Background: two push buttons sit in a shallow dish on a robot's wrist, over an electronics board. Coolant and oil must not get in round them.

What the seal has to fit:

- Dish: flat floor 48 across, of painted nylon.
- Two holes in the floor, 14.5 across, centred 13 either side of the middle.
- One button in the centre of each hole, with a neck 4 across and 0.5 long. Below the neck the stem is 5.4 across; above it is a shoulder of 8.
- Each button moves 0.5 inward and must come back; the switch's own spring is weak.
- The button's head comes down to 0.6 above the floor when pressed.
- The buttons have no other guide or retainer at this level.

150 robots are built a year.

One disc over the whole floor seals both holes with a single bond, where two small rings would have little to stick to. At 48 mm across it leaves at least 3.7 mm of glued width outside each hole and 11.5 mm between them.

NBR stands oil and coolant. It is 0.5 mm thick: that fills the button's neck and stays just clear of the pressed head. So thin a sheet bends easily over the 3.25 mm between the button's shoulder and the edge of the hole, so it adds little to the finger's push. As it springs back flat, it helps the switch's weak spring to return the button.

The two openings are 3.6 mm, 0.4 smaller than the neck, so the rubber grips it all round. The neck is also bedded in liquid gasket, as a grip only 0.5 mm wide on nylon is not sure to keep out thin oil. The 5.4 mm stem stretches them by half on the way in, which NBR allows, and afterwards the rubber holds the button.

The disc is laser cut from sheet, so 150 a year need neither mould nor die.

The model, in FreeCAD:

```python
"""Key membrane. Bonded over the whole floor of the dish, it shuts the two holes and flexes over them."""

import math
import FreeCAD as App
import Part
from FreeCAD import Vector

SEAL_GRIP = 0.2
BUTTON_PITCH = 26
DISH_D = (48, 54)
MEMBRANE_T = 0.5
BUTTON_NECK = 4


def circle(d, count, start=0):
    return [(d / 2 * math.cos(a), d / 2 * math.sin(a)) for a in (math.radians(start + 360 * k / count) for k in range(count))]


BUTTON_SPOTS = circle(BUTTON_PITCH, 2, 90)

membrane = Part.makeCylinder(DISH_D[0] / 2, MEMBRANE_T)
for x, y in BUTTON_SPOTS:
    membrane = membrane.cut(Part.makeCylinder(BUTTON_NECK / 2 - SEAL_GRIP, MEMBRANE_T + 2, Vector(x, y, -1)))

result = membrane
Part.show(result)
```
